Medical samples travel under a drone in an insulated box, and this is its lower part. Its rim, the datum, hangs 215 mm above the landing pad and is covered by a 299 × 183 mm lid, whose 226 × 135 mm plug reaches 10 mm down inside. Two M5 thumb screws in the lid, 127 mm either side of the middle along the length, hold this part up. It must take a rack of 170 × 110 × 140 mm and carry 60 N on its floor. Samples of 2 kg at 5 °C may warm by no more than 3 K in 15 minutes at 35 °C outside. After each landing it drops onto the pad and must stand steadily. Staff wipe it with disinfectant, and 40 are needed a year.

Insulation without seams points to a hollow double wall filled with foam. Rotation moulding makes it in one piece with a simple mould, which suits 40 a year. Polypropylene stands up to disinfectant.

The skins are 2 mm thick, and the walls 17 mm or more overall. With 13 mm of foam, the least between the two skins, over about 0.25 m², heat comes in at 14.4 W at a 30 K difference. That warms 2 kg of samples by about 1.5 K in 15 minutes.

The well is 232 × 140 mm at the rim and 200 × 132 mm at the floor, so it leaves the mould freely and takes the rack. Below the lid's plug it is 157 mm deep. The outer sides taper too, and bulge a little, which stiffens them.

The body is 187 mm high, so it hangs 28 mm above the pad. A 1.5 mm recess in the underside makes it stand on its border. Two 7 mm holes in the rim let the foam in, then take M5 rivet nuts for the thumb screws.

The model, in CadQuery:

```python
"""Cooler body. z = 0 is the landing pad, and the rim lies at z = 215."""

import cadquery as cq


def grid(xs, ys):
    return [(x, y) for x in xs for y in ys]


def both(size):
    return (size, -size)


COOLER_FOOT = (28, 127, 86, 114, 80)
COOLER_RIM = (215, 148, 90, 138, 84)
COOLER_SKIN = 2
WELL_X = 116
WELL_Y = 70
WELL_FLOOR = 48
LID_SCREWS = grid(both(127), (0,))
BODY_NUT_D = 7  # M5


def panel(length, width, radius):
    return cq.Sketch().rect(length, width).vertices().fillet(radius)


def level(z):
    return cq.Workplane("XY", origin=(0, 0, z))


def loft(z0, lower, z1, upper):
    return level(z0).placeSketch(lower, upper.moved(cq.Location((0, 0, z1 - z0)))).loft(ruled=True)


def cooler_section(z, inset):
    """Four bulging sides with round corners; above the rim the sides stand upright."""
    share = min((z - COOLER_FOOT[0]) / (COOLER_RIM[0] - COOLER_FOOT[0]), 1)
    mid_x, mid_y, x, y = (a + (b - a) * share - inset for a, b in zip(COOLER_FOOT[1:], COOLER_RIM[1:]))
    section = cq.Sketch()
    for s in both(1):
        section = (
            section
            .arc((s * x, -s * y), (s * mid_x, 0), (s * x, s * y))
            .arc((s * x, s * y), (0, s * mid_y), (-s * x, s * y))
        )
    return section.assemble().vertices().fillet(12 - inset)


def cooler_form(depth):
    """All that lies a depth or more inside the cooler's double wall."""
    foot, rim, floor = COOLER_FOOT[0] + depth, COOLER_RIM[0] - depth, WELL_FLOOR - depth
    well = loft(
        floor, panel(2 * (WELL_X - 16 + depth), 2 * (WELL_Y - 4 + depth), 24 + depth),
        rim, panel(2 * (WELL_X + depth), 2 * (WELL_Y + depth), 24 + depth),
    ).edges("<Z").fillet(8 + depth)
    sunk_panel = loft(
        foot, panel(186 + depth, 126 + depth, 22),
        foot + 1.5, panel(180 + depth, 120 + depth, 19),
    )
    return (
        loft(foot, cooler_section(foot, depth), rim, cooler_section(rim, depth))
        .edges("<Z").fillet(6 - depth)
        .cut(well)
        .edges(">Z").fillet(3 - depth)
        .cut(sunk_panel)
    )


nut_bores = level(COOLER_RIM[0] - 5).pushPoints(LID_SCREWS).circle(BODY_NUT_D / 2).extrude(5)

body = cooler_form(0).cut(cooler_form(COOLER_SKIN)).cut(nut_bores)

result = body
```
